Closes the right-hand side of an inverter's sealed outdoor box and carries the covers' edge there. Datum: the box's lower rear corner on this wall's outer face; x inward, y up, z forward.

- Welds to a U-shaped tray of 2 mm 5052 aluminium, 682 high, whose top and bottom rims have their front face at z 179.8.
- A crossbar 36 wide, centred on y 290, ends at x 30 with its front face at z 179.8.
- The cover gaskets are 10 wide, seat at z 179.8 and run from x 19 to 29.
- Four M5 cover screws at x 11.5, y 15, 272, 308 and 488, into blind nuts that need 6.4 holes.
- Must be watertight with its neighbours.
- One per unit, 20,000 a year.

The wall is an L of 2 mm 5052-H32, the tray's own alloy and thickness, so the two weld evenly. It is blanked and pierced by laser, folded once, then coated after welding.

The fold makes a rim 30 wide. It meets the crossbar's end, seats the whole gasket with 1 mm to spare, and leaves the screw line outside the seal. Rain can reach these four holes, and they open into the box behind the rim, so only the closed ends of the blind nuts, pressed in tight, keep the inside dry.

Only the corners need thought. A 45° mitre would pass 2.5 from the centre of the screw at y 15 and cut into its 6.4 hole. The mitre is therefore flatter, rising from 4 at the outer edge to 14 at the inner one. The hole then lies wholly in this piece's rim, and its nut can be pressed into unbroken sheet.

Where this fold meets the tray's, a plain corner cut would leave a quarter-round opening of radius 2 into the box, at the top and at the bottom, outside the seal. The wall's flat sheet therefore runs on there as an ear, a quarter-round of radius 4 that lies against the tray's end and covers the opening. A slit 0.3 wide parts each ear from the fold, so that it stays flat when the rim is bent. The corners are watertight only once the weld has closed this slit and the seam round the ear, before the box is coated.

The part in FreeCAD (millimetres):

```python
"""Right side. The outer face lies on x = 0 and inward is -x, so the brief's x has its sign changed here."""

import math

import FreeCAD as App
import Part
from FreeCAD import Vector

CLINCH = {3: (4.2, 6.3, 1.5), 4: (5.4, 7.9, 2), 5: (6.4, 8.7, 2), 6: (8.7, 11, 4)}  # hole, body, height


def grid(xs, ys):
    return [(x, y) for y in ys for x in xs]


def row(middle, pitch, count):
    return [middle + pitch * (k - (count - 1) / 2) for k in range(count)]


COVER_T = 2
FRONT = 186
COVER_INSIDE = FRONT - COVER_T
SPLIT = 290
UPPER_SCREWS = grid(row(0, 180, 3), [667]) + grid(row(0, 427, 2), [488, SPLIT + 18])
LOWER_SCREWS = grid(row(0, 427, 2), [SPLIT - 18, 15])
GASKET_T = 6
GASKET_SQUEEZE = 0.3
CASE_W, CASE_H = 450, 682
CASE_T = 2
CASE_BEND = 2 * CASE_T  # outside radius
RIM = COVER_INSIDE - GASKET_T * (1 - GASKET_SQUEEZE)
SIDE_RIM = 30
MITRE = 14
SLIT = 0.3  # between each ear and the fold; the weld closes it
OPENING_W = CASE_W - 2 * SIDE_RIM


def drill(shape, points, d, top, depth):
    return shape.cut([Part.makeCylinder(d / 2, depth, Vector(x, y, top - depth)) for x, y in points])


def folded(t):
    """Section of a sheet t thick with a square bend of inside radius t."""
    bend = Vector(-2 * t, 0, RIM - 2 * t)
    diagonal = Vector(math.sqrt(0.5), 0, math.sqrt(0.5))
    outer = [Vector(0, 0, 0), Vector(0, 0, RIM - 2 * t), Vector(-2 * t, 0, RIM), Vector(-SIDE_RIM, 0, RIM)]
    inner = [Vector(-SIDE_RIM, 0, RIM - t), Vector(-2 * t, 0, RIM - t), Vector(-t, 0, RIM - 2 * t), Vector(-t, 0, 0)]
    edges = [
        Part.LineSegment(outer[0], outer[1]),
        Part.Arc(outer[1], bend + diagonal * (2 * t), outer[2]),
        Part.LineSegment(outer[2], outer[3]),
        Part.LineSegment(outer[3], inner[0]),
        Part.LineSegment(inner[0], inner[1]),
        Part.Arc(inner[1], bend + diagonal * t, inner[2]),
        Part.LineSegment(inner[2], inner[3]),
        Part.LineSegment(inner[3], outer[0]),
    ]
    return Part.Face(Part.Wire([e.toShape() for e in edges]))


def ear(end, way):
    """The wall's flat sheet, run on over the end of the tray's bend and rounded about the same axis."""
    axis_y, axis_z = end + way * CASE_BEND, RIM - CASE_BEND
    diagonal = CASE_BEND * math.sqrt(0.5)
    edge = Vector(0, end, axis_z)
    foot = Vector(0, axis_y - way * SLIT, axis_z)
    tip = Vector(0, axis_y - way * SLIT, axis_z + math.sqrt(CASE_BEND ** 2 - SLIT ** 2))
    edges = [
        Part.LineSegment(edge, foot),
        Part.LineSegment(foot, tip),
        Part.Arc(tip, Vector(0, axis_y - way * diagonal, axis_z + diagonal), edge),
    ]
    outline = Part.Face(Part.Wire([e.toShape() for e in edges]))
    return outline.extrude(Vector(-CASE_T, 0, 0))


wall = folded(CASE_T).extrude(Vector(0, CASE_H, 0))
for end, way in ((0, 1), (CASE_H, -1)):
    corners = [(0, end), (0, end + way * CASE_BEND), (-CASE_BEND, end + way * CASE_BEND),
               (-SIDE_RIM, end + way * MITRE), (-SIDE_RIM, end), (0, end)]
    notch = Part.Face(Part.makePolygon([Vector(x, y, RIM - CASE_BEND) for x, y in corners]))
    wall = wall.cut(notch.extrude(Vector(0, 0, 2 * CASE_BEND))).fuse(ear(end, way))
wall = drill(wall, [(x - CASE_W / 2, y) for x, y in UPPER_SCREWS + LOWER_SCREWS if x > OPENING_W / 2],
             CLINCH[5][0], RIM, CASE_T)

result = wall.removeSplitter()
Part.show(result)
```
